Design the lower, sliding part of a toilet frame's leg. Heights are from its lower end, which stands on a steel washer 32 mm across, joined to it permanently. A rubber foot grips the lowest 16 mm.

An upright, 25.1 mm over its coating, slides inside. A spring button in the upright, 8 mm in diameter, must lock at 60, 85, 110, 135, 160 and 185 mm. Its straight flank reaches 13.7 mm from the leg's axis, and its dome reaches 16.9 mm. The upright ends 25 mm below the button, and at least 45 mm of it must always stay inside.

A plastic collar covers the top 15 mm. It has two opposed pips, 3 mm across, 9 mm below the mouth, at right angles to the button.

One leg may carry 1,110 N through the button. Splashes and floor cleaner reach the part. 160,000 a year.

The upright needs a close sliding bore, so I use stock 28 × 1.2 mm tube in S235. Its 25.6 mm bore leaves the coated upright 0.5 mm of play on the diameter. The tube is ordered by its bore, ±0.15 mm, with the seam bead removed.

Six 8.5 mm holes through one wall take the button. Its flank covers 0.88 mm of that wall, so bearing is 1,110 / (8 × 0.88) = 158 MPa, under the 235 MPa yield. The dome stands 2.9 mm proud, where a thumb can press it.

The sleeve is 211 mm long. In the top hole the upright's end is at 160 mm, which leaves 51 mm inside. The collar's skirt then ends almost 7 mm above that hole's edge. A 3.5 mm cross hole, 9 mm below the mouth, takes the collar's pips.

The washer is resistance welded to the square-sawn lower end. Phosphate and powder follow, so the weld is covered too.

The model, in CadQuery:

```python
"""Leg sleeve."""

import cadquery as cq

SLEEVE_D = 28
WALL = 1.2
PITCH = 25  # one step of height
SLEEVE_Z, SLEEVE_L = 14, 211
BUTTON_Z, LEG_HOLES, LEG_HOLE_D = 199, 6, 8.5
PIP_AT = 9
PIP_D = 3.5


def straight_tube(plane, diameter, length):
    return (
        cq.Workplane(plane)
        .circle(diameter / 2)
        .circle(diameter / 2 - WALL)
        .extrude(length)
    )


def leg_hole_heights():
    return [BUTTON_Z - SLEEVE_Z - k * PITCH for k in range(LEG_HOLES)]


leg_holes = (
    cq.Workplane("XZ")
    .pushPoints([(0, z) for z in leg_hole_heights()])
    .circle(LEG_HOLE_D / 2)
    .extrude(-SLEEVE_D)
)
pip_holes = (
    cq.Workplane("YZ")
    .center(0, SLEEVE_L - PIP_AT)
    .circle(PIP_D / 2)
    .extrude(SLEEVE_D, both=True)
)

sleeve = straight_tube("XY", SLEEVE_D, SLEEVE_L).cut(leg_holes).cut(pip_holes)

result = sleeve
```
